This panel closes one side of a toddler's cube-shaped block sorter and lets three blocks through: a three-lobed cloud 58.1 × 30.2 mm (lobe radii 14.6, 13.2 and 10.8), a trapezoid 30.2 high and 35.5 to 21.3 wide before its corners are rounded, both with 1.4 mm of play a side, and a 96° sector 50.2 × 34.1 with 0.7. From the middle of its foot, on the inner face, it meets two 12 mm wall ends centred 69 mm either side and drilled 29 and 121 mm up for 3.5 × 30 countersunk screws with 7 mm heads; a 3 mm floor, underside 8 mm up, reaching 4 mm past that face; and a lid tab 32.6 wide, from 138 to 150 mm up and 12 mm outward. Children pull it outward with 90 N anywhere, putting up to 124 N on one screw, indoors at 30 to 65% humidity; 20,000 are needed a year.

The panel must keep its size while the humidity changes, and hold together round three large openings. Plywood does both, and 12 mm brings it flush with the lid tab.

It is routed from sheet to 150 × 150 mm. The openings follow the blocks with the play asked for, with R3 corners that a 6 mm cutter can make, and over 13 mm of wood stays between them.

A 34 mm notch, 12 mm deep, gives the tab 0.7 mm a side. The floor's groove is 3.5 mm wide and 4.5 deep, which leaves 7.5 mm of board behind it.

Four 4 mm holes have 7.4 mm countersinks, so the heads sit 0.2 mm below the face. At 124 N a head presses on the wood with 124 ÷ 26 mm² = 4.8 MPa. The countersinks end only 2.3 mm from the panel's edge, the price of screwing into the middle of a 12 mm wall.

Outer edges are rounded to R1.5, the rims chamfered 0.5 mm, and the panel is painted white.

The part in CadQuery (millimetres):

```python
"""Front panel."""

import cadquery as cq

cube = 150
board_t = 12
panel_r = 3                                 # corners of the white panels
edge_r = 1.5                                # edges that a hand meets
rim_break = 0.5                             # chamfer on the openings and on the sides' inner edges
notch_w, notch_r = 34, 2
groove_z, groove_w, groove_depth = 8, 3.5, 4.5
head_d = 7
head_sunk = 0.2
sink_d = head_d + 2 * head_sunk
clear_d = 4
screw_x = (cube - board_t) / 2
screw_inset = 29
screw_heights = (screw_inset, cube - screw_inset)
screw_places = [(x, y) for x in (-screw_x, screw_x) for y in screw_heights]
corner_r = 3                                # one radius for the corners of all openings
cloud_arcs = [(-28.5, -16.5), (-27, 0), (-13, 6.5), (1.5, 16.5), (15.5, 2.5), (27, -0.5), (28.5, -16.5)]
trapezoid_base, trapezoid_top, trapezoid_h = 39, 23.5, 33
fan_r, fan_angle = 36.5, 96
front_openings = {"cloud": (0, 106.5), "trapezoid": (-31, 45), "fan": (23.5, 46)}


def cloud():
    return (
        cq.Sketch()
        .arc(*cloud_arcs[0:3])
        .arc(*cloud_arcs[2:5])
        .arc(*cloud_arcs[4:7])
        .close()
        .assemble()
        .vertices()
        .fillet(corner_r)
    )


def trapezoid():
    base, top, y = trapezoid_base / 2, trapezoid_top / 2, trapezoid_h / 2
    return (
        cq.Sketch()
        .polygon([(-base, -y), (base, -y), (top, y), (-top, y), (-base, -y)])
        .vertices()
        .fillet(corner_r)
    )


def fan():
    apex = (0, -fan_r / 2)
    return (
        cq.Sketch()
        .arc(apex, fan_r, 90 - fan_angle / 2, fan_angle)
        .segment(apex)
        .close()
        .assemble()
        .vertices()
        .fillet(corner_r)
    )


shapes = {"cloud": cloud(), "trapezoid": trapezoid(), "fan": fan()}


def side():
    """A side lying on its inner face, with the notch for the lid's tab in its top edge and the floor's groove run right through."""
    notch = cq.Workplane(origin=(0, cube, 0)).rect(notch_w, 2 * board_t).extrude(board_t)
    groove = cq.Workplane(origin=(0, groove_z + groove_w / 2, 0)).rect(cube, groove_w).extrude(groove_depth)
    return (
        cq.Workplane(origin=(0, cube / 2, 0))
        .rect(cube, cube)
        .extrude(board_t)
        .edges("|Z")
        .fillet(panel_r)
        .cut(notch)
        .edges("|Z")
        .filter(lambda edge: abs(edge.Center().x) < notch_w)
        .fillet(notch_r)
        .faces(">Z")
        .edges()
        .fillet(edge_r)
        .faces("<Z")
        .edges()
        .chamfer(rim_break)
        .cut(groove)
    )


def pierced(board, openings):
    """The board with its openings, their rims broken on both faces."""
    for name, place in openings.items():
        board = board.cut(cq.Workplane().center(*place).placeSketch(shapes[name]).extrude(board_t))
    inside = cq.selectors.BoxSelector(
        (-screw_x, 2 * board_t, -1), (screw_x, cube - 1.5 * board_t, board_t + 1)
    )
    return board.edges("<Z or >Z").edges(inside).chamfer(rim_break)


result = (
    pierced(side(), front_openings)
    .faces(">Z")
    .workplane(origin=(0, 0, 0))
    .pushPoints(screw_places)
    .cskHole(clear_d, sink_d, 90)
)
```
